Background: a drone's rotor blade must swing freely on its motor, so whatever holds it is also its hinge pin.

Requirements:
- Blade: bore 3.0 mm, with a recess 4.35 mm across that starts 4.1 mm above the blade's foot and is 0.95 mm deep. It needs 0.2 mm of end play once the pin is tight.
- Motor bell: M1.6 x 0.35 hole in a 2 mm plate, with the first 0.35 mm opened to 1.7 mm. Nothing may stand out below the plate, where the windings are.
- Load: 18 N sideways, about 3 mm above the plate, turning with the rotor.
- The owner changes blades with a small cross-head driver.
- Dry indoor and outdoor air.
- Eight per drone, 1,600,000 a year.

At 1.6 million a year, a headed blank with a rolled thread wastes almost no steel. C10C upsets easily, and nickel keeps rust off.

The blade must stay free however hard the screw is tightened, so a shoulder seats on the bell. It is 2.8 mm across, 0.2 mm less than the bore, and 4.3 mm high, which is the blade's 4.1 mm plus the end play. The 4.1 mm head, 0.9 mm high, sinks into the recess.

The side load tries to tip the shoulder: 18 × 3 = 54 N mm over its 1.4 mm radius pulls the thread with 39 N, about 30 MPa on 1.27 mm². Tightening must exceed that pull to keep the shoulder seated. Tightness alone won't last, for the blade swings on the screw and the motor shakes it, and a screw that works loose throws its blade. So medium thread locker secures the thread in the bell: one small drop, kept clear of the blade's bore and left a day to set before flight. It must be renewed at every blade change, so a small tube goes with the spare blades. A small driver still undoes it.

The thread reaches 2 mm down, flush with the plate's far side. The cross recess is 1.1 mm deep and so runs 0.2 mm into the shoulder, which keeps nearly 0.3 mm of wall round it.

The model, in build123d:

```python
"""Blade screw."""

import math
from build123d import *

BLADE_THREAD = 1.6
SHOULDER_D, SHOULDER_H, PIN_HEAD_D, PIN_HEAD_H, PIN_THREAD_H = 2.8, 4.3, 4.1, 0.9, 2


def polar(r, degrees, about=(0, 0)):
    return about[0] + r * math.cos(math.radians(degrees)), about[1] + r * math.sin(math.radians(degrees))


def swung(point, hinge, angle):
    """The point, given from the hinge, turned about it by that angle."""
    return polar(point[1], angle + 90, polar(point[0], angle, hinge))


CROSS = [p for a in range(0, 360, 90) for p in (swung((1.1, -0.25), (0, 0), a), swung((1.1, 0.25), (0, 0), a), swung((0.3, 0.3), (0, 0), a))]
CROSS_DEEP = 1.1


def blade_screw_profile(tip):
    top = SHOULDER_H + PIN_HEAD_H
    return [(0, -PIN_THREAD_H), (tip / 2 - 0.1, -PIN_THREAD_H), (tip / 2, 0.1 - PIN_THREAD_H), (tip / 2, 0), (SHOULDER_D / 2, 0), (SHOULDER_D / 2, SHOULDER_H), (PIN_HEAD_D / 2, SHOULDER_H), (PIN_HEAD_D / 2, top - 0.25), (PIN_HEAD_D / 2 - 0.25, top), (0, top)]


with BuildPart() as screw:  # its shoulder seats on the bell and leaves the blade free; medium thread locker secures its thread
    with BuildSketch(Plane.XZ):
        Polygon(*blade_screw_profile(BLADE_THREAD), align=None)
    revolve(axis=Axis.Z)
    with BuildSketch(Plane.XY.offset(SHOULDER_H + PIN_HEAD_H)):
        Polygon(*CROSS, align=None)
    extrude(amount=-CROSS_DEEP, mode=Mode.SUBTRACT)

result = screw.part
```
